This part closes the rear of a stepper motor, carries the rear bearing and shelters the connector; 100,000 are needed a year. Measured from the stator's rear face and the shaft's axis, it must seat on the stator's face, a 56.4 mm square notched 9.4 mm at the corners for the mounting screws, centre on a 34 H6 bore and hold a 22 × 7 mm bearing whose rear face lies at 7.3 mm, with a 0.7 mm spring washer behind it. Four M3 screws at (±24.3, ±14.9) pull 830 N each; their heads are 5.6 mm across, 2.4 high, and seat at 8.9 mm. It must clear windings between an 18.9 mm radius and flats at 24.9 mm: they stand 8.5 mm high out to a 20.4 mm radius and 5.9 mm beyond, but for 1.4 mm wire posts, also 8.5 mm high, on a 24 mm radius at 22.5° to each side of the x and y axes; the two under the board end at 6.3 mm. It must also clear a board lying from 6.3 to 7.5 mm, whose 30 mm wide wings end at y = -25.8 and whose 17.4 mm wide tongue runs on to y = -36.5, solder tails to 8.3 mm, and a 17.4 mm wide connector opening at y = -36.5. The bearing load is 77 N. An 8 mm anvil must reach the shaft's end at 9 mm, and total height may be 15 mm.

The hood, the screw bosses and the room for the windings come out of one die casting in aluminium A380, which is not magnetic and so draws no flux from the motor's end. Draft is 1.5° outside and in the connector's window, and at least 3° on the other cores.

The bearing must share the stator's axis, so the 33.98 mm spigot, the seat face and the 22.01 mm pocket are turned in one holding. The pocket is 8.0 mm deep: 7.3 for the bearing's rear face and 0.7 for the washer. A 9 mm hole behind it lets the anvil through.

The body is 11.5 mm high with a 2.2 mm floor, which leaves 1 mm over the solder tails. Screw heads sink into 5.8 mm bores, 2.6 deep, so they stay 0.2 mm below the rear face. A shallow 31 mm dish cores out the hub. The hood's window is 18.2 mm wide for the connector, between cheeks about 1 mm thick at the rim, and a lip closes it behind the board's edge.

The model, in CadQuery:

```python
"""Rear bell."""

from math import radians, tan
import cadquery as cq

FRAME, ARM_W, CORNER_R = 56.4, 37.6, 1.4
REAR_H = 11.5
TIE_X, TIE_Y, TIE_HOLE = 24.3, 14.9, 3.4  # four tie screws
POLES = 8
BORE_D = 34
SHOE_R = 19
ROTOR_Z = REAR_H + 2  # 1 clear of the spigot; heights named _Z run from the bell's rear face toward the stator, the model's own z from the seat face to the rear
BEARING_D = 22
BEARING_W = 7
SPACER_L = 2.3
WAVE_FITTED = 0.7
REAR_BEARING_Z = ROTOR_Z - SPACER_L - BEARING_W
WAVE_Z = REAR_BEARING_Z - WAVE_FITTED
BORE_CHAMFER = 0.3
DRAFT, CORE_DRAFT, STOCK, EDGE_R, ROOT_R = 1.5, 3, 0.4, 0.6, 0.8
RECESS_R = 25.3
RECESS_CORNER = 2.4
FLOOR_T = 2.2
SPIGOT_D, SPIGOT_H, SHOULDER = BORE_D - 0.02, 1, 0.4  # centres the bell in the stator
POCKET_D, RELIEF_D, RELIEF_H, SHAFT_HOLE = BEARING_D + 0.01, 16, 0.5, 9  # pocket in the middle of H7
HEAD_BORE, HEAD_DEPTH, BOSS_D, BOSS_H = 5.8, 2.6, 9.4, 4.4  # sunk screw heads
DISH_D, DISH_DEPTH = 31, 1.5  # cores out the rear hub
REAR_POCKET = REAR_H - WAVE_Z
HOOD_Y, HOOD_BLEND, WINDOW_W, WINDOW_DRAFT, LIP_H, LIP_T = 36.5, 2.2, 18.2, 1.5, 3.8, 1.8
HOOD_W = 20.8  # cheeks 1 thick at the rim
WING_W = 30
WING_IN = 21.2
WING_OUT = 25.8
WING_PLAY = 0.8
TIES = [(sx * TIE_X, sy * TIE_Y) for sx in (-1, 1) for sy in (-1, 1)]
SLOT_ANGLE = 180 / POLES


def frame_outline():
    """A square with its corners notched for the mounting screws."""
    return (
        cq.Sketch()
        .rect(FRAME, ARM_W)
        .rect(ARM_W, FRAME)
        .clean()
        .vertices()
        .fillet(CORNER_R)
        .reset()
    )


def bell_hub(height):
    """The cast hub, from the spigot's end into the floor."""
    return (
        cq.Workplane("XY", origin=(0, 0, -SPIGOT_H))
        .circle(BORE_D / 2 + STOCK)
        .extrude(height + SPIGOT_H - FLOOR_T / 2, taper=-CORE_DRAFT)
    )


def coil_recess(height, floor):
    """The room for the end turns between wall and hub, and for the board's wings."""
    flat = RECESS_R * tan(radians(SLOT_ANGLE))  # half a side of the octagon
    wing = WING_W / 2 + WING_PLAY
    right = [
        (wing, -WING_OUT - WING_PLAY),
        (wing, wing - RECESS_R - flat),
        (RECESS_R, -flat),
        (RECESS_R, flat),
        (flat, RECESS_R),
    ]
    left = [(-x, y) for x, y in reversed(right)]
    rim = cq.Sketch().polygon(right + left + right[:1]).vertices().fillet(RECESS_CORNER).reset()
    return (
        cq.Workplane("XY", origin=(0, 0, -STOCK))
        .placeSketch(rim)
        .extrude(height - floor + STOCK, taper=CORE_DRAFT)
        .cut(bell_hub(height))
        .faces(">Z")
        .edges()
        .fillet(ROOT_R)
    )


def cored_pocket(depth, top):
    """The bearing pocket as cast, with the relief for the inner ring and the shaft's hole."""
    mouth, floor, relief = -SPIGOT_H, depth - STOCK, depth + RELIEF_H
    slope, r = tan(radians(CORE_DRAFT)), BEARING_D / 2 - STOCK
    return (
        cq.Workplane("XZ")
        .polyline([
            (0, mouth),
            (r, mouth),
            (r - (floor - mouth) * slope, floor),
            (RELIEF_D / 2 + STOCK, floor),
            (RELIEF_D / 2, relief),
            (SHAFT_HOLE / 2 + (top - relief) * slope, relief),
            (SHAFT_HOLE / 2, top),
            (0, top),
        ])
        .close()
        .revolve(360, (0, 0, 0), (0, 1, 0))
    )


def seat_cut(depth):
    """What the lathe takes in one holding: seat face, spigot and bearing pocket."""
    clear, run_out = -2 * SPIGOT_H, SHOE_R
    return (
        cq.Workplane("XZ")
        .polyline([
            (0, clear),
            (FRAME, clear),
            (FRAME, 0),
            (run_out, 0),
            (run_out, SHOULDER),
            (SPIGOT_D / 2, SHOULDER),
            (SPIGOT_D / 2, -SPIGOT_H + BORE_CHAMFER),
            (SPIGOT_D / 2 - BORE_CHAMFER, -SPIGOT_H),
            (POCKET_D / 2 + BORE_CHAMFER, -SPIGOT_H),
            (POCKET_D / 2, -SPIGOT_H + BORE_CHAMFER),
            (POCKET_D / 2, depth),
            (0, depth),
        ])
        .close()
        .revolve(360, (0, 0, 0), (0, 1, 0))
    )


def rear_casting():
    lip = (
        cq.Workplane("XY", origin=(0, 0, REAR_H - LIP_H))
        .center(0, -HOOD_Y + LIP_T - FRAME / 2)
        .rect(FRAME, FRAME)
        .extrude(LIP_H, taper=-CORE_DRAFT)
    )
    window = (
        cq.Workplane("XY", origin=(0, 0, -STOCK))
        .center(0, -HOOD_Y)
        .rect(WINDOW_W, 2 * (HOOD_Y - WING_IN))
        .extrude(REAR_H - FLOOR_T + STOCK, taper=WINDOW_DRAFT)
        .cut(lip)
        .faces(">Z")
        .edges()
        .fillet(ROOT_R)
    )

    boss_root = (
        cq.Workplane("XY", origin=(0, 0, REAR_H - FLOOR_T))
        .circle(BOSS_D / 2 + 2 * ROOT_R)
        .extrude(FLOOR_T / 2)
    )
    boss = (
        cq.Workplane("XY", origin=(0, 0, REAR_H - BOSS_H))
        .circle(BOSS_D / 2)
        .extrude(BOSS_H - FLOOR_T, taper=-CORE_DRAFT)
        .union(boss_root)
        .edges(cq.selectors.RadiusNthSelector(1))
        .fillet(ROOT_R)
    )

    recess = coil_recess(REAR_H, FLOOR_T)
    for x, y in TIES:
        recess = recess.cut(boss.translate((x, y, 0)))

    hood = (
        cq.Sketch()
        .rect(HOOD_W, HOOD_Y + EDGE_R)
        .vertices()
        .fillet(EDGE_R + STOCK / 2)
        .reset()
    )
    hood_roots = cq.selectors.BoxSelector(
        (-HOOD_W / 2 - 0.01, -FRAME / 2 - 0.01, -1),
        (HOOD_W / 2 + 0.01, -FRAME / 2 + 0.01, 1),
    )
    outline = (
        frame_outline()
        .push([(0, -HOOD_Y / 2)])
        .face(hood)
        .reset()
        .clean()
        .vertices(hood_roots)
        .fillet(HOOD_BLEND)
        .reset()
    )

    heads = (
        cq.Workplane("XY", origin=(0, 0, REAR_H - HEAD_DEPTH))
        .pushPoints(TIES)
        .circle(HEAD_BORE / 2)
        .extrude(HEAD_DEPTH, taper=-CORE_DRAFT)
    )
    dish = cq.Solid.makeCone(
        DISH_D / 2 - DISH_DEPTH, DISH_D / 2, DISH_DEPTH, pnt=cq.Vector(0, 0, REAR_H - DISH_DEPTH)
    )
    return (
        cq.Workplane("XY", origin=(0, 0, REAR_H))
        .placeSketch(outline)
        .extrude(-REAR_H - STOCK, taper=DRAFT)
        .faces(">Z")
        .edges()
        .fillet(EDGE_R)
        .union(bell_hub(REAR_H))
        .cut(recess)
        .cut(window)
        .cut(cored_pocket(REAR_POCKET, REAR_H - DISH_DEPTH))
        .cut(heads)
        .cut(dish)
    )


tie_holes = (
    cq.Workplane("XY", origin=(0, 0, -SPIGOT_H))
    .pushPoints(TIES)
    .circle(TIE_HOLE / 2)
    .extrude(REAR_H + SPIGOT_H)
)

result = rear_casting().cut(seat_cut(REAR_POCKET)).cut(tie_holes)
```
